A balance's lever is heavier behind its pivot than in front. Two equal masses on its front face must make up about 1,750 g mm together. They must also let the fitter raise or lower the lever's centre of mass by about 35 g mm, so that tilting the instrument does not shift its zero.

Each is held at an M3 thread in that face, 14.6 mm to either side of the centre plane. The pivot's axis lies 8 mm behind the face. Room is tight: a moving strip reaches 4 mm from the centre plane, fixed columns begin at 25 mm, and a bracket stands 26 mm in front of the face. The chassis lies 19 mm below the thread.

A strong magnet works 90 mm away, so nothing here may be attracted by it. 6,000 a year.

The nearest obstacles leave a little over 10 mm around each thread, so the mass has to come from density and length. Brass is dense and non-magnetic, and turns quickly.

A cylinder 18 mm across and 22 mm long weighs 46 g. Its middle is 8 + 11 = 19 mm from the pivot, so the pair gives about 1,750 g mm. With the screw's head it still ends more than 2 mm short of the bracket.

For the height trim I avoid a second moving part: the 3.1 mm screw hole is 0.4 mm off centre. Turned on its screw, the pair shifts 92 g by 0.4 mm, about 37 g mm up or down, and tightening the screw fixes it.

The farthest point then sweeps a radius of 9.4 mm. That leaves 1.0 mm to the columns and 1.2 mm to the strip at any angle. The front edge has a 0.5 mm chamfer.

The part in build123d (millimetres):

```python
"""Counterweight. Its screw is off centre. Turned on it, the pair trims the lever's centre of mass by 37 g mm up or down, until tilting the cell leaves the zero alone."""

from math import radians, tan
from build123d import *

DRAFT = 1
POISE_D = 18
POISE_L = 22
POISE_THROW = 0.4


def peg(at, d, z0, z1, angle=DRAFT):
    """A round boss or core pin that narrows from z0 to z1; a negative angle widens it."""
    h, plane = abs(z1 - z0), Plane((*at, z0), z_dir=(0, 0, z1 - z0))
    return Solid.make_cone(d / 2, d / 2 - h * tan(radians(angle)), h, plane) if angle else Solid.make_cylinder(d / 2, h, plane)


def turned(*points):
    """A piece of revolution about Z from the (radius, z) corners of its section."""
    with BuildPart() as piece:
        with BuildSketch(Plane.XZ):
            Polygon(*points, align=None)
        revolve(axis=Axis.Z)
    return piece.part


r = POISE_D / 2

result = turned((0, 0), (r, 0), (r, POISE_L - 0.5), (r - 0.5, POISE_L), (0, POISE_L)) - peg((-POISE_THROW, 0), 3.1, 0, POISE_L, 0)
```
